The earthed terminal of an RF capacitor is also what it hangs by.

- The capacitor's copper end plate offers a flat face 34.5 mm across, with a 27.45 mm register standing up from its middle.
- A screwed housing presses down on this part with a rim 27.5 mm inside and 29.4 mm outside.
- The equipment's bracket has four M4 screws on a 42 mm square, centred on the axis.
- Room: 35 mm from the axis to each side.
- It carries 70 A rms at 13.56 MHz, part of some 30 W of heat, and a capacitor of up to 850 g.
- It is fitted once the body is sealed. The body then bears soldering heat, but not another furnace.
- Needed: 3,000 a year.

Everything it meets is flat, so a flat plate will do, and a laser cuts it without a tool. I choose 1.5 mm half-hard brass. It solders well, and because it never enters the furnace it stays springy under the bracket's screws, where annealed copper would dish.

The plate is 54 mm square. That leaves 3.75 mm of metal between each 4.5 mm hole and the straight edges, and stays well inside the 35 mm allowed. The corners are rounded to 6.5 mm, which leaves 3.5 mm there.

The 27.7 mm bore drops over the register with 0.25 mm to spare on the diameter. Around it remains a solder ring (34.5 − 27.7) / 2 = 3.4 mm wide, which carries current and heat, while the housing's rim clamps from above. The plate is tumbled and then silvered, since RF current runs in the skin.

The part in CadQuery (millimetres):

```python
"""Upper flange."""

import cadquery as cq

LOOSE = 0.2
FLANGE_W, FLANGE_T, FLANGE_R = 54, 1.5, 6.5
FLANGE_PITCH, FLANGE_HOLE = 42, 4.5  # bracket face: clearance for M4
REGISTER_D = 27.5

result = (
    cq.Workplane("XY")
    .box(FLANGE_W, FLANGE_W, FLANGE_T, centered=(True, True, False))
    .edges("|Z")
    .fillet(FLANGE_R)
    .faces(">Z")
    .workplane(origin=(0, 0, FLANGE_T))
    .hole(REGISTER_D + LOOSE)
    .faces(">Z")
    .workplane(origin=(0, 0, FLANGE_T))
    .rarray(FLANGE_PITCH, FLANGE_PITCH, 2, 2)
    .hole(FLANGE_HOLE)
)
```
